On a current transformer's strip-wound steel ring, the slit edges of the strip are sharp enough to cut enamelled wire. This part covers one end face of the ring: a rounded square band 116.4 mm inside and 124.8 outside across the flats, with corner radii of 47.7 and 51.9. Tape 0.2 mm thick goes over it, then 0.8 mm wire wound tight, which may reach 127 °C in service. It may add at most 1.5 mm to the ring's length and nothing to its band. Each ring takes two, so the year's need is 40,000.

The cap has to stay stiff under tight wire at 127 °C, so it is moulded in polyamide 6 with 30 % glass. It repeats the ring's plan exactly, 4.2 mm wide, and so takes nothing from the winding's room inside or outside.

It is 1.1 mm thick. The two edges away from the steel are rounded to 0.8 mm, which gives tape and wire a soft bend where the bare strip would offer a sharp corner. The face on the steel stays flat.

A band this thin is long to fill: the mean path round it is about 397 mm. Gates at the outer rims of two opposite limbs cut the flow to about 100 mm each way. They must be trimmed flush with the rim: a stub would stand in the winding's room and could press through the 0.2 mm tape into the wire's enamel.

CAD program (FreeCAD, mm):

```python
"""Core cap. Covers the slit edges of one face of the core, and gives tape and wire round corners."""

import FreeCAD as App
import Part
from FreeCAD import Vector

CORE_FLAT = 21
CORE_R = 47.7
CORE_BUILD = 4.2
CAP = 1.1
CAP_ROUND = 0.8


def rounded_square(radius):
    """A square face with CORE_FLAT of straight side between its round corners."""
    h = CORE_FLAT / 2
    side = Part.makeLine(Vector(h + radius, -h, 0), Vector(h + radius, h, 0))
    corner = Part.makeCircle(radius, Vector(h, h, 0), Vector(0, 0, 1), 0, 90)
    edges = []
    for i in range(4):
        for e in (side, corner):
            edges.append(e.rotated(Vector(0, 0, 0), Vector(0, 0, 1), 90 * i))
    return Part.Face(Part.Wire(edges))


def ring_plan(grown):
    """The end face of the steel ring, grown inside and out."""
    outer = rounded_square(CORE_R + CORE_BUILD + grown)
    inner = rounded_square(CORE_R - grown)
    return outer.cut(inner).Faces[0]


cap = ring_plan(0).extrude(Vector(0, 0, CAP))
top_edges = [e for e in cap.Edges if e.CenterOfMass.z > CAP - 0.01]
result = cap.makeFillet(CAP_ROUND, top_edges)
Part.show(result)
```
